At the rear end of a chain conveyor a sprocket turns between two fixed side plates, and hands must be kept out of it from above and from behind.

Measured from the middle of a stop bar, 25 mm square and 84 mm long, that lies across between the plates:
- the sprocket's axis is 109.5 mm behind and 88 mm below;
- the chain round it has an outer radius of 72 mm, and the axis can be shifted 10 mm either way lengthwise for tension;
- the side plates are 84 mm apart inside and end 212 mm behind; their lower edges are 163 mm below, and between them the underside is open from 2 mm behind.

The stop bar is unbolted for service, and the guard should come away with it. Somebody may lean a hand on the guard, about 50 N. Dusty hall. 36 a year.

The top, the back and the underside are open; one strip of sheet with a single bend covers the top and the back, and a flat floor closes the underside. I laser cut both from 3 mm S235 and fold the strip, 82 mm wide, which leaves 1 mm to each side plate. It is welded to the rear of the stop bar, so the two come off as one, and then zinc plated.

The roof's underside lies 9 mm below the bar's middle, about 7 mm over the chain. The back stands at 198 mm; with the sprocket shifted fully to the rear it still clears the chain by about 7 mm. It reaches down to 166 mm below the bar's middle, which is 78 mm below the axis.

The chain reaches 72 mm below the axis. Under a back that ends at 60 mm, 12 mm of it shows, and a hand can get at it from behind and from below. So the back goes past the chain, and the floor, 96 mm wide and 195 mm long, is welded under its foot. It lies about 2.5 mm under the side plates and 6 mm under the chain; being wider than the gap between the plates, it lands on them and not on the chain if it is pushed up. It reaches forward to 6 mm behind the bar's middle, which leaves a slot of 4 mm, too narrow for a finger; if it ended below the bar's rear face, the slot would be 10 mm. The guard still draws off to the rear with the bar.

A hand's 50 N at the far end bends the roof with 50 × 185 = 9,300 N·mm. That gives 73 MPa at the weld and a sag of under 3 mm, so it doesn't touch the chain.

The model, in OpenSCAD:

```openscad
// Tail cover.

$fn = 96;

SHEET = 3.04;
CHANNEL_GAP = 84;
SLED_STOP_W = 25;
TAIL_COVER = [198, -9, -166];  // its back, roof and foot, from the sled stop
TAIL_FLOOR = [96, 6];  // its width, and its front edge from the sled stop

BEND_R = 1.25 * SHEET;  // inside radius of the bent sheet

function arc(centre, r, from, to, steps = $fn / 4) =
    [for (i = [0 : steps])
        let (a = from + (to - from) * i / steps)
        centre + r * [cos(a), sin(a)]];

// Extrudes a YZ profile along X, centred on the YZ plane.
module prism_x(width) {
    rotate([90, 0, 90])
        linear_extrude(height = width, center = true)
            children();
}

// The section of the bent sheet: the roof, the bend and the back.
module folded(start, back, roof, foot) {
    centre = [back - BEND_R, roof - BEND_R];
    polygon(concat(
        [[start, roof]],
        arc(centre, BEND_R, 90, 0),
        [[back, foot], [back + SHEET, foot]],
        arc(centre, BEND_R + SHEET, 0, 90),
        [[start, roof + SHEET]]
    ));
}

// covers the sprocket's top, back and underside, and comes off with the stop bar
module tail_cover() {
    back = TAIL_COVER[0];
    roof = TAIL_COVER[1];
    foot = TAIL_COVER[2];
    wide = TAIL_FLOOR[0];
    front = TAIL_FLOOR[1];

    union() {
        // the back runs into the floor's thickness, to join it
        prism_x(CHANNEL_GAP - 2)
            folded(SLED_STOP_W / 2, back, roof, foot - SHEET / 2);

        // the floor, welded on
        translate([-wide / 2, front, foot - SHEET])
            cube([wide, back + SHEET - front, SHEET]);
    }
}

tail_cover();
```
